Rubber flaps, 2 mm thick and at least 376 mm wide, hang on the front and rear faces of a sweeper's brush hood. Each needs something to press it evenly on the metal between its three M4 screws, which stand in a row 160 mm apart. On the front face a bracket begins 9 mm above the row; below the row the rubber must stay free to bend. Litter drags on the flap with up to about 8 N between two screws. It works close to the floor, in dust and the odd damp patch. Two go into each machine, so the yearly number is 6,000.

Screw heads alone would hold the rubber at three points and let it gape between them. A flat strip spreads the grip. It is 2 mm aluminium 5052, which doesn't rust near a damp floor and needs no coating, laser-cut and left flat.

At 356 × 14 mm it reaches 18 mm past the outer screws and stays 2 mm below the bracket. It ends 10 mm or more short of the rubber's ends, so no metal corner stands out there.

Under 8 N a bay, or 0.05 N/mm, a strip over two spans bows by qL⁴ / (185 EI) = 0.3 mm, which the squeezed rubber can follow. The holes are 4.5 mm, and the corners are rounded to 2 mm. The strip is symmetrical, so it can't be fitted the wrong way round.

CAD program (CadQuery, mm):

```python
"""Flap strip. Its length runs along x, and y points up from the floor, so the row of screws lies at y = 29."""

import cadquery as cq

CLEAR = {2: 2.4, 3: 3.4, 4: 4.5, 5: 5.5, 6: 6.6, 10: 10.5}  # clearance holes
FLAP_T, FLAP_Z, FLAP_STRIP, FLAP_SCREWS_Y = 2, 29, (356, 14), (-160, 0, 160)
FLAP_SCREWS = [(y, FLAP_Z) for y in FLAP_SCREWS_Y]

strip = (
    cq.Workplane("XY")
    .center(0, FLAP_Z)
    .rect(*FLAP_STRIP)
    .extrude(FLAP_T)
    .edges("|Z")
    .fillet(2)
)
screws = cq.Workplane("XY").pushPoints(FLAP_SCREWS).circle(CLEAR[4] / 2).extrude(FLAP_T)

result = strip.cut(screws)
```
